A robot's lower and upper body shells meet with a step, and a trim has to cover it. Yours is the near front quarter, from the middle of the nose to 10 behind the robot's middle; other trims butt against both ends.

Datum: the floor under the robot's middle. The lower shell's top edge is 238 high, 320 ahead and 240 out, with an 85 corner, and its side leans outward going down, 4°. The upper shell stands inside it. At 256 high it is 299 ahead and 222 out, with an 80 corner, and it leans inward going up, 11° at the nose and 9° at the side.

Along the side the lower shell's edge dips: it starts down 135 ahead of the middle and is 59 lower from 29 ahead onward, with a straight slope and eased ends. The upper shell continues down behind the dip.

The upper shell must lift off with the trim on it. Only hands and splashes touch it. Make it for 50 robots a year.

The trim is a curved wedge that turns a corner and then dives 59 mm, so no bent or extruded strip will follow it. At 50 a year I print it in PA12 and paint it.

Its section is 18 mm high. The foot is flush with the lower shell's outer face and rises straight for 1.5 mm, which avoids a feather edge at the bottom. From there the outside slopes in to the upper shell and ends 1.5 mm proud of it, so the top edge is not a feather edge either.

The inner face follows the upper shell with a 0.2 mm gap for adhesive. I bond it only there and let the foot rest on the lower shell, so the two shells still part. The foot is about 15 mm wide along the straight part of the side and narrows to about 10 mm at the bottom of the dip, where the shells lie closer together.

The model, in CadQuery:

```python
"""Near front waist trim."""

import math
import cadquery as cq

WAIST = 238
WAIST_H = 18


class LOWER:
    """At the waist; leans in degrees."""

    front, rear, half = -320, 305, 240
    nose, tail, side = 14, 8, 4
    front_r, rear_r = 85, 55


class UPPER:
    """Over the waist trim."""

    front, rear, half = -299, 289, 222
    nose, bow, tail, side = 11, 1250, 2, 9
    front_r, rear_r, taper = 80, 55, 15


DIP_X = 10
DIP = 59
DIP_FLAT = 48
DIP_WIDE = 136
DIP_ROUND = 9
SLOT_PLAY = 0.2


def tan(angle):
    return math.tan(math.radians(angle))


def cos(angle):
    return math.cos(math.radians(angle))


def plan(z, x0, x1, half, front_r, rear_r):
    """A level outline with one radius at the front corners and another at the rear."""
    outline = (
        cq.Sketch()
        .push([((x0 + x1) / 2, 0)])
        .rect(x1 - x0, 2 * half)
        .reset()
        .vertices("<X")
        .fillet(front_r)
        .reset()
        .vertices(">X")
        .fillet(rear_r)
        .reset()
    )
    return outline.moved(cq.Location((0, 0, z)))


def lower_front(z):
    return LOWER.front - (WAIST - z) * tan(LOWER.nose)


def lower_rear(z):
    return LOWER.rear + (WAIST - z) * tan(LOWER.tail)


def lower_half(z):
    return LOWER.half + (WAIST - z) * tan(LOWER.side)


def upper_front(z):
    rise = z - WAIST - WAIST_H
    return UPPER.front + rise * tan(UPPER.nose) + rise**2 / UPPER.bow


def upper_slope(z):
    return math.degrees(math.atan(tan(UPPER.nose) + 2 * (z - WAIST - WAIST_H) / UPPER.bow))


def upper_rear(z):
    return UPPER.rear - (z - WAIST - WAIST_H) * tan(UPPER.tail)


def upper_half(z):
    return UPPER.half - (z - WAIST - WAIST_H) * tan(UPPER.side)


def lower_plan(z, at=None):
    return plan(at or z, lower_front(z), lower_rear(z), lower_half(z), LOWER.front_r, LOWER.rear_r)


def upper_plan(z, inset=0):
    s = UPPER
    return plan(
        z,
        upper_front(z) + inset / cos(upper_slope(z)),
        upper_rear(z) - inset / cos(s.tail),
        upper_half(z) - inset / cos(s.side),
        s.front_r - (z - WAIST - WAIST_H) / s.taper - inset,
        s.rear_r - inset,
    )


def waist_line():
    """x and drop at each station of the dip in the waist."""
    ease = DIP_ROUND * DIP / (DIP_WIDE - DIP_FLAT)
    half = [
        (DIP_FLAT - DIP_ROUND, DIP),
        (DIP_FLAT, DIP - ease / 4),
        (DIP_FLAT + DIP_ROUND, DIP - ease),
        (DIP_WIDE - DIP_ROUND, ease),
        (DIP_WIDE, ease / 4),
        (DIP_WIDE + DIP_ROUND, 0),
    ]
    return [(DIP_X - x, drop) for x, drop in half[::-1]] + [(DIP_X + x, drop) for x, drop in half]


def waist_trim():
    """Bonded round the hem of the upper shell; it only lies on the lower shell."""
    top, gap, land, line = WAIST + WAIST_H, SLOT_PLAY, 1.5, waist_line()
    outside = [lower_plan(WAIST), lower_plan(WAIST, at=WAIST + land), upper_plan(top, -land)]
    inside = [upper_plan(z, -gap) for z in (WAIST - 2, top + 2)]
    stations = []
    for x, drop in line:
        z0, z1, off = WAIST - drop, top - drop, 1 / cos(UPPER.side)
        corners = [
            (lower_half(z0), z0),
            (lower_half(z0), z0 + land),
            (upper_half(z1) + land * off, z1),
            (upper_half(z1) + gap * off, z1),
            (upper_half(z0) + gap * off, z0),
        ]
        stations.append(cq.Wire.makePolygon([cq.Vector(x, -y, z) for y, z in corners], close=True))

    ring = cq.Workplane().placeSketch(*outside).loft(ruled=True)
    bore = cq.Workplane().placeSketch(*inside).loft()
    gap_box = cq.Workplane(origin=(DIP_X, 0, WAIST)).box(line[-1][0] - line[0][0], 600, 100)
    dip = cq.Workplane(obj=cq.Solid.makeLoft(stations, True))
    return ring.cut(bore).cut(gap_box).union(dip)


near_front = cq.Workplane(origin=(DIP_X - 400, -300, 100)).box(400, 300, 200, centered=False)

result = waist_trim().intersect(near_front)
```
